Three equal joints of a robot arm each need a body that holds the drive and carries the next piece at right angles. Datum: the output face, z along the joint axis.
- The drive's flanges are Ø109.95 and end at z 52.5; its motor, Ø91, goes on to z 89. It is loaded from the output end. Twelve M4 screws on a 102 mm circle run up through it to z 62.
- A ring fills the seam up to z 4.
- The next piece has a spigot Ø101.95, 10.5 mm long, with eight radial M4 threads 5.8 mm from its shoulder. Its axis is at z 65, its shoulder 71 mm out.
- A flush rubber band, 1.5 × 11.3 mm, hides those screws at Ø116.
- A circuit board at z 111 must be easy to reach under a cap.
- Load: the drive slips at a nominal 259 N m. Volume: 300 a year.

Two hollow cylinders that meet at a right angle suit a cored sand casting, and A356 pours and mills well. A pattern is cheap enough for 300 a year.

The barrel is Ø118 with 4 mm walls, bored to 110 for the drive. A ledge 8.5 mm thick, from z 52.5 to 61, stops the drive's flanges and takes the twelve M4 threads; its 92 mm bore lets the motor through. The branch is Ø116, with a socket Ø102 and 11 mm deep. A groove down to Ø113 takes the band over eight countersunk holes. Barrel and branch blend at R14, which avoids a sharp corner in the casting. Above and below the branch the band's groove cuts the blend off and leaves a square corner, over a wall of 2.5 mm. There 259 N m in bending makes 11 MPa, or 33 with a notch factor of 3, which A356 bears.

The open end is cut at 22.5°. Over the branch the rim rises to z 125, just above the branch's top at 123. On the far side it drops to 77, well below the board, so fingers reach the board's plugs from the side.

The model, in build123d:

```python
"""Large housing."""

import math
from collections import namedtuple
from types import SimpleNamespace
from build123d import *

X, Y, Z = Vector(1, 0, 0), Vector(0, 1, 0), Vector(0, 0, 1)
LEAD_IN = 0.5
PITCH = {2: 0.4, 2.5: 0.45, 3: 0.5, 4: 0.7, 5: 0.8, 6: 1, 8: 1.25, 10: 1.5}
CORE = {2: 1.6, 2.5: 2.05, 3: 2.5, 4: 3.3, 5: 4.2, 6: 5, 8: 6.8, 10: 8.5}
CLEAR = {2.5: 2.9, 3: 3.4, 4: 4.5, 5: 5.5, 6: 6.6, 8: 9, 10: 11}
CAP_HEAD = {2.5: 4.5, 3: 5.5, 4: 7, 5: 8.5, 6: 10, 8: 13, 10: 16}
SUNK_HEAD, SINK = 2.24, 0.2  # ISO 10642: head over thread; depth of the head under the face
SEAM_TILT = 22.5
BAND_T = 1.5
SPACER_H, UPPER_SPACER_H, BOARD_T, STAR_T, STAR_LIFT, RING_H, END_WALL = 22, 6, 1.6, 2, 5.5, 3, 8.5  # the drive's encoder rings pass 3.3 under the circuit board, whose parts there are 2.5 high
CLUTCH_WASHER_T = 1
CLIP_T = 1.2
CLIP_LAND = 2
WAVE_WASHER_H = 1.5
LINING_T = 0.5
LARGE = SimpleNamespace(
    name="Large", d=118, wall=4, branch_d=116, branch_z=65, branch_x=71, blend=14, seam=36, crown=66, crown_r=11, ring=4, band=11.5,
    bore=110, socket=102, socket_depth=11, spigot_bore=88, m=4, screws=8, radial_l=12, radial_z=-5.8, web=7, ledge=8.5,
    spline_d=85, spline_bore=64, spline_h=14, roller_bore=68, roller_d=88, roller_h=20, hat=3.5, cam_h=10,
    inner_pcd=77, outer_pcd=102, inner_count=16, outer_count=12, inner_l=30, outer_l=40, plate=4, can_d=91,
    stator_d=85, stator_bore=54, stator_h=27, stack=16, shaft=25, shaft_bore=15, rotor_bore=32,
    bearing=(25, 37, 7), split=29, seal=(25, 32, 4), tube=12, tube_bearing=(12, 18, 4), tube_seal=19, star_d=44, clip_d=23.9, clutch=200, lining=(36, 28),
    spacer_r=36, board_d=92, board_flat=39, board_hole=16, lead_r=34, lead_hole=8, lead_guard=1, power_d=1.8, phase_d=2.2,
    plug=(9, 2.5), tube_plugs=(20, -14), branch_plugs=((30, 19), (38, -14)), motor_plug=35,
    rated=132, peak=150, motor="85 x 16, 48 V, 1.75 N m, 0.14 N m/A", gear=25)  # rated: 101 x 0.75 of the motor's; peak: the controller's limit
SMALL = SimpleNamespace(
    name="Small", d=76, wall=3.5, branch_d=75, branch_z=47, branch_x=47.5, blend=9, seam=24, crown=57, crown_r=9, ring=3, band=9.3,
    bore=70, socket=64, socket_depth=9, spigot_bore=52, m=3, screws=6, radial_l=10, radial_z=-4.8, web=5, ledge=6.5,
    spline_d=50, spline_bore=36.4, spline_h=9, roller_bore=38, roller_d=55, roller_h=15, hat=2.5, cam_h=7,
    inner_pcd=44, outer_pcd=64, inner_count=8, outer_count=8, inner_l=20, outer_l=30, plate=3, can_d=55,
    stator_d=50, stator_bore=31, stator_h=17, stack=8, shaft=20, shaft_bore=12.5, rotor_bore=24,
    bearing=(20, 27, 4), split=23.5, seal=(20, 26, 3), tube=10, tube_bearing=(10, 15, 4), tube_seal=15, star_d=34, clip_d=19, clutch=35, lining=(26, 21.5),
    spacer_r=21.5, board_d=62, board_flat=23, board_hole=12, lead_r=20.8, lead_hole=5, lead_guard=9, power_d=1.4, phase_d=1.2,
    plug=(2.5, 1.2), tube_plugs=(10, -11), branch_plugs=((22.2, 11.2), (20.5, -10.2)), motor_plug=22.5,
    rated=14, peak=28, motor="50 x 8, 48 V, 0.3 N m, 0.125 N m/A", gear=14)  # rated: what the reducer bears for long
for j in (LARGE, SMALL):  # heights along the axis, from the output face
    j.mouth = j.ring + 0.2
    j.roller_z = j.web + j.spline_h
    j.hat_z = j.roller_z + j.roller_h
    j.plate_z = j.hat_z + j.hat
    j.can_z = j.plate_z + j.plate
    j.ledge_z = j.can_z + j.plate
    j.stator_z = j.can_z + 3.5
    j.stack_z = j.stator_z + (j.stator_h - j.stack) / 2
    j.end_z = j.stator_z + j.stator_h + 1.5
    j.back_z = j.end_z + END_WALL
    j.star_z = j.back_z + STAR_LIFT
    j.lining_zs = j.star_z - LINING_T, j.star_z + STAR_T
    j.washer_zs = j.lining_zs[0] - CLUTCH_WASHER_T, j.lining_zs[1] + LINING_T
    j.clip_z = j.washer_zs[1] + CLUTCH_WASHER_T
    j.ring_z, j.ring_d = j.clip_z + CLIP_T + CLIP_LAND, j.star_d - 6
    j.shaft_z, j.shaft_end, j.nose = j.web + 1.5, j.ring_z + RING_H, j.shaft - 2
    j.board_z = j.back_z + SPACER_H
    j.boss_z = j.board_z + BOARD_T + UPPER_SPACER_H
    j.shelf_z = j.can_z - j.bearing[2] - WAVE_WASHER_H
    j.seal_z = j.shelf_z - 1.5 - j.seal[2]
    j.groove_d = j.branch_d - 2 * BAND_T
    j.land = j.bore - 0.6


def polar(r, angle, z=0):
    return Vector(r * math.cos(math.radians(angle)), r * math.sin(math.radians(angle)), z)


def spaced(count, start=0):
    return [start + k * 360 / count for k in range(count)]


def level(z):
    return Plane.XY.offset(z)


Round = namedtuple("Round", "outer inner")  # two rows of (diameter, z), z rising; a third number is the radius of an arc to that point


def stepped(z, *steps):
    """From z on, each step is (diameter, z at its end)."""
    starts = [z, *[end for _, end in steps]]
    return [p for start, (d, end) in zip(starts, steps) for p in ((d, start), (d, end))]


def chamfered(shape, size=LEAD_IN):
    """The two rows with a lead-in on every square outside corner."""
    loop = [*shape.outer, *reversed(shape.inner)]
    flat = [Vector(p[0] / 2, p[1]) for p in loop]
    out = []
    for k, point in enumerate(loop):
        back, on = flat[k - 1] - flat[k], flat[(k + 1) % len(loop)] - flat[k]
        c = min(size, round(min(back.length, on.length) / 2.5, 1))
        if point[0] and c and on.normalized().cross(back.normalized()).Z > 0.999:
            out.append([(2 * q.X, q.Y) for q in (flat[k] + back.normalized() * c, flat[k] + on.normalized() * c)])
        else:
            out.append([point])
    count = len(shape.outer)
    return Round(sum(out[:count], []), sum(out[count:], [])[::-1])


def spin(shape, size=LEAD_IN, mode=Mode.ADD):
    """Revolves a turned section about z."""
    outer, inner = chamfered(shape, size)
    loop = [*outer, *reversed(inner)]
    with BuildSketch(Plane.XZ) as section:
        with BuildLine():
            for a, b in zip(loop, loop[1:] + loop[:1]):
                ends = (a[0] / 2, a[1]), (b[0] / 2, b[1])
                RadiusArc(*ends, b[2]) if len(b) > 2 else Line(*ends)
        make_face()
    revolve(section.sketch, Axis.Z, mode=mode)


def ring(outside, bore, z0, z1):
    return Round(stepped(z0, (outside, z1)), stepped(z0, (bore, z1)))


def rod(at, along, d, length, mode=Mode.ADD):
    extrude(Face(Wire.make_circle(d / 2, Plane(at, z_dir=along))), length, dir=along, mode=mode)


Bore = namedtuple("Bore", "at along d depth through tap tap_depth sink recess reamed fine", defaults=(True, 0, 0, 0, None, False, 0))


def plain(at, along, d, depth, **more):
    return Bore(Vector(at), Vector(along), d, depth, **more)


def cleared(at, along, m, depth, recess=0):
    return plain(at, along, CLEAR[m], depth, recess=(CAP_HEAD[m] + (1 if m < 8 else 2), recess) if recess else None)


def sunk(at, along, m, depth):
    return plain(at, along, CLEAR[m], depth, sink=SUNK_HEAD * m + 2 * SINK)


def tapped(at, along, m, length, blind=False):
    return plain(at, along, CORE[m], length + blind * 1.6 * PITCH[m], through=not blind, tap=m, tap_depth=length)


def bore_shape(b):
    r = b.d / 2
    rows = [(b.tap / 2 or r, 0)]
    if b.sink:
        rows = [(b.sink / 2, 0), (r, b.sink / 2 - r)]
    if b.recess:
        rows = [(b.recess[0] / 2, 0), (b.recess[0] / 2, b.recess[1]), (r, b.recess[1])]
    if b.through:
        rows += [(rows[-1][0], b.depth), (0, b.depth)]
    else:
        rows += [(b.tap / 2, b.tap_depth), (r, b.tap_depth)] * bool(b.tap) + [(r, b.depth), (0, b.depth + r / math.tan(math.radians(59)))]
    section = Face(Wire.make_polygon([(0, 0, 0), *[(x, 0, z) for x, z in rows]]))
    return Plane(b.at, z_dir=b.along) * Solid.revolve(section, 360, Axis.Z)


def drill(bores):
    add([bore_shape(b) for b in bores], mode=Mode.SUBTRACT)


def moved(bores, place):
    turn = Location((0, 0, 0), place.orientation)
    return [b._replace(at=(place * Pos(b.at)).position, along=(turn * Pos(b.along)).position) for b in bores]


def under(bores, m, length, blind=False):
    """The threads that the screws of these clearance holes run into."""
    return [tapped(b.at + b.along * b.depth, b.along, m, length, blind) for b in bores]


def socket_frame(j):
    """The branch's mouth, z outward: an output flange or a collar sits here."""
    return Plane((j.branch_x, 0, j.branch_z), x_dir=Z, z_dir=X).location


def seam_plane(j, lift=0):
    return Plane((0, 0, j.branch_z + j.seam + lift), x_dir=Y, z_dir=Z.rotate(Axis.Y, -SEAM_TILT))


def socket_screws(j, d=None):
    r = (d or j.groove_d) / 2
    return [sunk(polar(r, a, j.radial_z), polar(-1, a), j.m, r - j.socket / 2 + 1) for a in spaced(j.screws, 180 / j.screws)]


def outer_screws(j, z, depth):
    return [cleared(polar(j.outer_pcd / 2, a, z), Z, j.m, depth) for a in spaced(j.outer_count, 180 / j.outer_count)]


def socket_cuts(j):
    """The bore for a spigot, and the seat of the band that covers its screws."""
    bore = Round([(j.socket, -j.socket_depth), (j.socket, -LEAD_IN), (j.socket + 2 * LEAD_IN, 0)], stepped(-j.socket_depth, (0, 0)))
    with BuildPart() as cuts:
        spin(bore, 0)
        spin(ring(j.branch_d + 2 * j.blend, j.groove_d, -j.band, 0), 0)
    return cuts.part


def housing_bores(j):
    ledge = under(outer_screws(j, j.can_z, j.plate), j.m, j.ledge)
    return ledge + moved(socket_screws(j), socket_frame(j))


def housing_skin(j, stock=0):
    """Barrel and branch flow into each other."""
    with BuildPart() as skin:
        rod((0, 0, -j.d), Z, j.d, 3 * j.d)
        rod((0, 0, j.branch_z), X, j.branch_d, j.d)
        fillet(skin.edges().filter_by(GeomType.BSPLINE), j.blend)
        split(bisect_by=level(j.mouth - stock), keep=Keep.TOP)
        split(bisect_by=seam_plane(j, stock), keep=Keep.BOTTOM)
        split(bisect_by=Plane.YZ.offset(j.branch_x + stock), keep=Keep.BOTTOM)
    return skin.part


def housing_room(j, stock=0, past=1):
    """The barrel's bore with the ledge that the drive screws to, and the branch behind its socket"""
    ledge_top = j.ledge_z + j.ledge
    with BuildPart() as room:
        rod((0, 0, j.branch_z), X, j.branch_d - 2 * j.wall, j.branch_x - j.socket_depth + 1.2)
        rod((0, 0, 0), Z, j.d, ledge_top, Mode.SUBTRACT)
        rod((j.branch_x - j.socket_depth + 1, 0, j.branch_z), X, j.socket - 3, j.socket_depth - 1 + past)
        top = j.branch_z + j.seam + j.d / 2 * math.tan(math.radians(SEAM_TILT)) + past
        bores = stepped(j.mouth - past, (j.bore - 2 * stock, j.ledge_z - stock), (j.can_d + 1 - 2 * stock, ledge_top), (j.d - 2 * j.wall - stock / 5, top))
        spin(Round(bores, stepped(j.mouth - past, (0, top))), 0)
    return room.part


j = LARGE

with BuildPart() as housing:
    add(housing_skin(j))
    add(housing_room(j), mode=Mode.SUBTRACT)
    add(socket_frame(j) * socket_cuts(j), mode=Mode.SUBTRACT)
    spin(Round([(j.bore + 2 * LEAD_IN, j.mouth), (j.bore, j.mouth + LEAD_IN)], stepped(j.mouth, (0, j.mouth + LEAD_IN))), 0, Mode.SUBTRACT)
    drill(housing_bores(j))

result = housing.part
```
